The load rollers at a pallet fork's tip sit in pairs, one behind the other, between two carrier plates. The carrier must swing on the arms of a rocker, by about 53 degrees at every lift. Design the pivot between one plate and one arm. It carries 1.8 kN, mostly upward from the floor.

Across the fork, from its middle: the rollers' end faces are at 35 mm, the carrier plate lies from 37 to 47, the arm from 48 to 58, and a fixed rib begins at 61.5. The plate has a 16 mm reamed bore, crossed at mid-thickness by an upright 4 mm hole for a spring pin. The arm has a plain bush, 16 mm in bore and 10 long.

The pivot is level with the rollers' axles. The rollers are 80 mm in diameter and 90 apart. Floor dirt gets everywhere. There are four of these in a truck: 1200 a year.

One long axle through both plates would be simplest, but only 10 mm is free between the two rollers and the pivot is 16 mm thick. So each side gets its own short pin.

It is 21 mm long and reaches from the plate's inner face to the arm's outer face, clear of rollers and rib. At 15.96 mm in diameter it turns freely in the bush. A 4 mm cross hole, 5 mm from the inner end, takes the spring pin that locks it in the plate, so all turning happens in the bush.

The bush sees 1.8 kN on 16 x 10 mm, 11 MPa. The pin is weakest at the cross hole. With the full load 11 mm away, 20 N m there gives under 90 MPa, well within C45.

It is turned from bar and cross drilled, with a 0.5 mm lead-in at both ends.

The part in FreeCAD (millimetres):

```python
"""Trunnion. z runs outward across the fork, from 0 at the carrier plate's mid-thickness, 42 mm from the fork's middle; y is upright."""

import FreeCAD as App
import Part
from FreeCAD import Vector

PLAY = 0.04  # off every shaft that runs in a bush
LEAD_IN = 0.5
LINK_PIN_D = 16
LINK_T = 10
CARRIER_Y = 42
ARM_Y = 53
Y = Vector(0, 1, 0)

pin = Part.makeCylinder((LINK_PIN_D - PLAY) / 2, ARM_Y - CARRIER_Y + LINK_T, Vector(0, 0, -LINK_T / 2))
pin = pin.makeChamfer(LEAD_IN, [e for e in pin.Edges if isinstance(e.Curve, Part.Circle)])
pin = pin.cut(Part.makeCylinder(4 / 2, LINK_PIN_D, Vector(0, LINK_PIN_D / 2, 0), -Y))

result = pin
Part.show(result)
```
